Workpieces are clamped to a granite measuring table, and granite cannot be tapped. Each fixing point needs a metal insert.

- Takes M8 screws and studs that reach up to 16 mm into it.
- Holds a clamp that pulls straight up with 2 kN.
- Sits in a blind hole, which may be up to 25 mm in diameter and 50 mm deep. Nothing may press the hole's wall apart.
- Its top must stay just below the table's lapped surface.
- The table is wiped with solvent and touched by damp hands.
- 520 a year.

Pressing or spreading could crack the granite, so the insert is glued, and the glue decides its size. A plain cylinder of 20 x 40 mm has about 2,400 mm² of glued wall, so 2 kN shears it at 0.8 MPa. That leaves room for a poor joint, which a pull test should confirm.

Stainless 303 does not rust when wiped or handled, and it cuts freely. At 520 a year the insert is turned and tapped from bar and parted off.

The M8 thread is 18 mm deep, 2 mm more than the longest stud. The drilling below it ends about 16 mm above the foot, so glue cannot enter the thread from beneath. A 1 mm chamfer at the foot leads the insert into its hole, and 0.5 mm takes the sharp edge off the top.

The part in FreeCAD (millimetres):

```python
"""Table insert."""

import FreeCAD as App
import Part
from FreeCAD import Vector

Z = Vector(0, 0, 1)

PITCH = {3: 0.5, 4: 0.7, 5: 0.8, 6: 1, 8: 1.25, 10: 1.5, 12: 1.75, 16: 2}
DRILL_POINT = 0.3  # height of a drill's cone, in diameters
INSERT_D = 20
INSERT_L = 40
INSERT_THREAD = 18


def turned(profile):
    """Revolves corners (radius, z) about the z axis."""
    points = [Vector(radius, 0, z) for radius, z in profile]
    face = Part.Face(Part.makePolygon(points + points[:1]))
    return face.revolve(Vector(0, 0, 0), Z, 360)


def tapped(size, depth):
    """A blind thread, drilled three pitches deeper."""
    core, end = size - PITCH[size], depth + 3 * PITCH[size]
    return turned([(0, 0), (size / 2, 0), (size / 2, -depth), (core / 2, -depth), (core / 2, -end), (0, -end - DRILL_POINT * core)])


r = INSERT_D / 2
body = turned([(0, 0), (r - 0.5, 0), (r, -0.5), (r, 1 - INSERT_L), (r - 1, -INSERT_L), (0, -INSERT_L)])
body = body.cut(tapped(8, INSERT_THREAD))

result = body
Part.show(result)
```
